Two of these hold up a thin shield can, one on each of two opposite plug pins, and connect it to them. Datum: the can's axis, and the tops of the pins.

- Pin: 2.38 mm in diameter, upright, its centre 8.725 mm from the axis. A filament's leg lies on its end and must stay clear.
- Can (304L): a flat roof with its underside at height 4.32 and a 16.8 mm opening, which must stay free. The side wall's inner face is at radius 11.12, and the corner between roof and wall has an inside radius of 1.62.
- The can is lowered on from above and must find its height by itself.
- Load: the can weighs about 3 g, so a 30 g knock gives 0.9 N, shared by two.
- 100 to 200 °C in vacuum.
- 1,200 a year.

An angle of 304L sheet, laser cut and folded once, gives the can a ledge to rest on and a face to weld. The strip is 0.38 mm thick and 3 mm wide, a little wider than the pin.

It stands on the outer side of the pin, away from the filament's leg, and overlaps the pin by 3.7 mm for the weld. There it still has 0.7 mm to the can's wall. The top folds inwards under the roof and ends at radius 8.4, flush with the edge of the opening. The inside bend radius is one sheet thickness. At the strip's edges the bend just touches the can's rounded corner and lifts the can by about 0.01 mm, which does no harm.

Half of the knock, 0.45 N, on 4.3 mm of free leg gives about 27 MPa, so thin sheet is enough.

CAD program (OpenSCAD, mm):

```openscad
// Can bracket. Origin on the can's axis, level with the underside of its roof:
// 4.32 above the tops of the pins.

$fn = 96;

FOIL = 0.38;  // thickness of the sheet
PIN_D = 2.38;
PIN_CIRCLE = 17.45;
CAN_OPENING = 16.8;
BRACKET_W = 3;
BRACKET_L = 8;
SHEET_BEND = 1.5;
BRACKET_X = (PIN_CIRCLE + PIN_D + FOIL) / 2;

bend_r = SHEET_BEND * FOIL;  // to the middle of the sheet

// quarter arc about the centre of the bend, from angle a to angle b
function bend(r, a, b) = [
    for (i = [0 : $fn / 4])
        let (t = a + (b - a) * i / ($fn / 4))
        [BRACKET_X - bend_r + r * cos(t), -FOIL / 2 - bend_r + r * sin(t)]
];

module strip_profile() {
    polygon(concat(
        [[BRACKET_X + FOIL / 2, -BRACKET_L]],
        bend(bend_r + FOIL / 2, 0, 90),
        [[CAN_OPENING / 2, 0], [CAN_OPENING / 2, -FOIL]],
        bend(bend_r - FOIL / 2, 90, 0),
        [[BRACKET_X - FOIL / 2, -BRACKET_L]]
    ));
}

rotate([90, 0, 0])
    linear_extrude(height = BRACKET_W, center = true)
        strip_profile();
```
